A removable hatch on top of a drone's body has one screw at its rear end. Its front end needs something to hold it down: that is your part, fixed to the hatch, 200 a year.

Measure y aft from the front edge of the opening, and depth down from the body's outer surface, which is gently crowned across.

- Hatch: starts at y 0.4, 1.4 mm thick.
- Fixed ledge under the opening's edge: 1.4 mm thick, reaches aft to y 6, with its underside 2.95 mm deep.
- Wiring starts 20 mm below the surface.

To open it, the user lifts the rear by about 8°, slides the hatch aft up to 12 mm and takes it off. Air suction at 25 m/s pulls the front end up with about 4 N. It lives outdoors in dry weather and is opened by hand in the field.

The front of the hatch needs a hook that reaches under the ledge and comes free when the hatch slides aft. I sinter it in PA12: the top of its pad must match the crowned hatch, and 200 small pieces don't pay for a mould.

It is a plate 24 mm wide, 21 long and 1.6 thick, starting at y 2.5. It therefore laps the ledge by 3.5 mm, well within the 12 mm of slide. At its sides the top lies 3.75 mm deep, 0.8 mm under the ledge. The 8° lift sets that. The hatch's front edge then rests on the ledge, 5.6 mm ahead of the ledge's rear edge, and 1.4 × cos 8° + 5.6 × sin 8° = 2.17 mm is needed between hatch and plate; there is 2.35 mm, which lets it tilt to 10°. A plate only 0.4 mm under the ledge leaves 1.95 mm, and jams at 5.7°. In flight the front edge can rise 0.8 mm before the hook holds it.

A pad on the rear two thirds fills the height up to the hatch, less 0.15 mm for adhesive. It starts at y 9.5, clear of the ledge by 3.5 mm.

The 4 N acts at most 7 mm from the pad. That is 28 N mm on a 24 × 1.6 section, under 3 MPa.

CAD program (build123d, mm):

```python
"""Hatch tongue. X runs across from the hatch's middle, Y aft with the front edge of the opening at 134, Z up from the drone's own zero."""

from bisect import bisect
from functools import cache
from itertools import accumulate
from math import copysign, cos, hypot, pi, radians, sin, tan
from build123d import *

SKIN_BOND = 0.15  # line of adhesive on a formed skin
SHELL_BOND = 0.18  # line of adhesive between the trimmed edges of two shells
SEAM = 0.4  # gap round hatches and covers, and at the wing root
SPAN = 2800
ROOT_X, ROOT_Z, ROOT_CHORD = 90, 153, 288  # Z at the leading edge
DIHEDRAL, NOSE_SWEEP, TAIL_SWEEP = 0.7, -1, -2.1
TAPER_X = (330, 450)  # the trailing edge turns into its sweep between these
INCIDENCE, WING_THICK, WING_CAMBER = 2.3, 0.125, 0.04
RAKE_X, RAKE_POWER = 820, 2.7  # where the leading edge starts to curve aft, and how late it bends
UPSWEEP_X, UPSWEEP_POWER = 1030, 3
TIP_Y, TIP_Z, TIP_CHORD = 240, 227, 13
WING_SKIN = 0.7
POD_ROWS = [(-374, 6, 71, 83, 2), (-362, 20, 65, 96, 2.1), (-341, 39, 56, 117, 2.2), (-305, 60, 44, 143, 2.5), (-250, 75, 32, 165, 2.9),
            (-150, 81, 17, 178, 3.2), (-30, 84, 8, 185, 3.3), (100, 84, 6, 187, 3.3), (220, 79, 8, 186, 3.3), (330, 68, 24, 182, 3),
            (440, 44, 68, 176, 2.6), (490, 29, 99, 169, 2.3), (528, 17, 126, 160, 2)]
POD_WALL = 1.4
POD_DRAFT = 2.5
STUB_DEPTH = 60  # the wing stub flares into the pod over this width
STUB_FLARE = {"nose": 26, "tail": 130, "top": 3, "under": 16, "edge": 12}
REAR_HATCH = [(58, 134), (62, 287), (47, 366), (24, 448)]
SILL_THICK = 1.4
SILL_DEPTH = POD_WALL + SKIN_BOND + SILL_THICK
TONGUE = (24, 21, 1.6)  # hook under the front of the rear hatch
TONGUE_GAP = 0.8  # between ledge and plate, so that the hatch can be lifted by 8 degrees


def towards(point, z_dir):
    return Plane(origin=point, z_dir=z_dir).location


def block(xs, ys, zs, mode=Mode.ADD):
    """A box between two values of each coordinate."""
    with Locations((min(xs), min(ys), min(zs))):
        Box(*(abs(b - a) for a, b in (xs, ys, zs)), align=Align.MIN, mode=mode)


def half_thickness(u):
    """NACA four-digit thickness at the share u of the chord, for a section one unit thick."""
    return 5 * (0.2969 * u**0.5 - 0.126 * u - 0.3516 * u**2 + 0.2843 * u**3 - 0.1036 * u**4)


def wing_edges(x):
    """Leading edge Y, trailing edge Y and leading edge Z of the wing at x."""
    def straight(at):
        run, blend = at - ROOT_X, TAPER_X[1] - TAPER_X[0]
        taper = min(max(at - TAPER_X[0], 0), blend) ** 2 / (2 * blend) + max(at - TAPER_X[1], 0)
        return run * tan(radians(NOSE_SWEEP)), ROOT_CHORD + taper * tan(radians(TAIL_SWEEP)), ROOT_Z + run * tan(radians(DIHEDRAL))

    (nose, tail, z), tip = straight(x), straight(SPAN / 2)
    rake = max(0, (x - RAKE_X) / (SPAN / 2 - RAKE_X)) ** RAKE_POWER
    rise = max(0, (x - UPSWEEP_X) / (SPAN / 2 - UPSWEEP_X)) ** UPSWEEP_POWER
    return nose + (TIP_Y - tip[0]) * rake, tail + (TIP_Y + TIP_CHORD - tip[1]) * rise, z + (TIP_Z - tip[2]) * rise


def wing_point(x, u, side):
    """A point on the inside of the wing's upper (1) or lower (-1) skin."""
    nose, tail, z = wing_edges(x)
    chord = tail - nose - WING_SKIN
    camber = WING_CAMBER * 5.2 * u * (1 - u) * (1 - 0.5 * u)
    return Vector(x, nose + WING_SKIN + u * chord, z + side * SHELL_BOND / 2 + chord * (camber + side * WING_THICK * half_thickness(u) - u * tan(radians(INCIDENCE))))


def curve(points):
    return Edge.make_spline(points, parameters=list(range(len(points))))


def pod_points(y, half, low, high, fullness):
    """The left half of the pod's outline at y, in even steps; back and belly fall away from the seam by the draft."""
    middle, tall = (low + high) / 2, (high - low) / 2
    lean = half * tan(radians(POD_DRAFT))
    fine = []
    for k in range(401):
        out = sin(k * pi / 400) ** (2 / fullness) if 0 < k < 400 else 0
        fine.append(Vector(half * out, y, middle + (tall - lean * out) * copysign(abs(cos(k * pi / 400)) ** (2 / fullness), 200 - k)))
    run = [0, *accumulate((b - a).length for a, b in zip(fine, fine[1:]))]
    spots = [(bisect(run, s := run[-1] * k / 14) - 1, s) for k in range(1, 14)]
    return [fine[0], *(fine[i] + (fine[i + 1] - fine[i]) * ((s - run[i]) / (run[i + 1] - run[i])) for i, s in spots), fine[-1]]


def pod_section(points):
    step, fall = (points[1] - points[0]).length, -tan(radians(POD_DRAFT))
    ways = [Vector(way, 0, fall).normalized() * step for way in (1, -1)]
    return Wire([Edge.make_spline(points, ways, parameters=list(range(len(points))), scale=False), Edge.make_line(points[-1], points[0])])


def largest_face(solid):
    return solid.faces().sort_by(SortBy.AREA)[-1]


@cache
def pod_hull(wall):
    """The left half of the pod without its stub, wall inside the outer face."""
    rows = [pod_points(*row) for row in POD_ROWS]
    if wall:
        outer = largest_face(pod_hull(0))
        for row in rows:
            for k, point in enumerate(row):
                out = outer.normal_at(point)
                across = Vector(out.X * (0 < k < len(row) - 1), 0, out.Z)
                row[k] = point - across * (wall / across.length**2)
    return Solid.make_loft([pod_section(row) for row in rows])


def stub_point(x, turn):
    """A point on the inside of the wing stub: the wing's root section, flaring toward the pod."""
    f, u, side = (ROOT_X - x) / STUB_DEPTH, (1 - cos(turn)) / 2, copysign(1, sin(turn))
    root, flare = wing_point(ROOT_X, u, side), f * (1 + f) / 2
    y = root.Y + (POD_WALL - WING_SKIN - STUB_FLARE["nose"] * flare) * (1 - u) + (STUB_FLARE["tail"] * flare - POD_WALL) * u
    grow = (STUB_FLARE["top"] if side > 0 else STUB_FLARE["under"]) * f + (STUB_FLARE["edge"] * f + 1.5) * u**3 + WING_SKIN - POD_WALL
    return Vector(x, y, root.Z - side * SHELL_BOND / 2 + grow * sin(turn))


def stub_section(x, depth):
    """The stub's outline at x, depth outside its inner face."""
    points = []
    for turn in (k * pi / 20 for k in range(40)):
        along = (stub_point(x, turn + 1e-3) - stub_point(x, turn - 1e-3)).normalized()
        out = Vector(0, -along.Z, along.Y)
        lean = (stub_point(x + 1, turn) - stub_point(x, turn)).dot(out)
        points.append(stub_point(x, turn) + out * depth * hypot(1, lean))
    return Wire([curve(points[:21]), curve(points[20:] + points[:1])])


@cache
def pod_body(wall, sill=0.0):
    """The left half of the pod with its wing stub, a wall and a sill inside the outer face; a room runs past the open ends."""
    end = ROOT_X - SEAM / 2 + bool(wall)
    stub = Solid.make_loft([stub_section(x, POD_WALL - wall) for x in (ROOT_X - STUB_DEPTH, ROOT_X - STUB_DEPTH / 2, end)])
    return pod_hull(wall + sill).fuse(stub.translate((0, 0, -sill)))


@cache
def pod_spot(x, y, side):
    """The place on the pod's back (1) or belly (-1) at x and y, with Z pointing out of it."""
    hits = pod_body(0).find_intersection_points(Axis((max(abs(x), 0.01), y, 0), (0, 0, 1)))
    point, out = max(hits, key=lambda hit: side * hit[0].Z)
    out = out * copysign(1, side * out.Z)
    return towards((x, y, point.Z), (out.X * (x > 0) - out.X * (x < 0), out.Y, out.Z))


def under_skin(half, depth):
    """Both halves of what lies a depth or more inside the pod's outer face."""
    kept = half & pod_hull(depth)
    return [kept, kept.mirror(Plane.YZ)]


def tongue_tip():
    """The middle of the plate's top front edge, which reaches under the ledge."""
    y = REAR_HATCH[0][1] + 2.5
    return Vector(0, y, pod_spot(TONGUE[0] / 2, y, 1).position.Z - SILL_DEPTH - TONGUE_GAP)


(width, length, thick), tip = TONGUE, tongue_tip()
with BuildPart() as half:
    block((0, width / 2), (tip.Y, tip.Y + length), (tip.Z - thick, tip.Z))
    block((0, width / 2), (tip.Y + length / 3, tip.Y + length), (tip.Z, tip.Z + 2 * SILL_DEPTH))
with BuildPart() as tongue:
    add(under_skin(half.part, POD_WALL + SKIN_BOND))

result = tongue.part
```
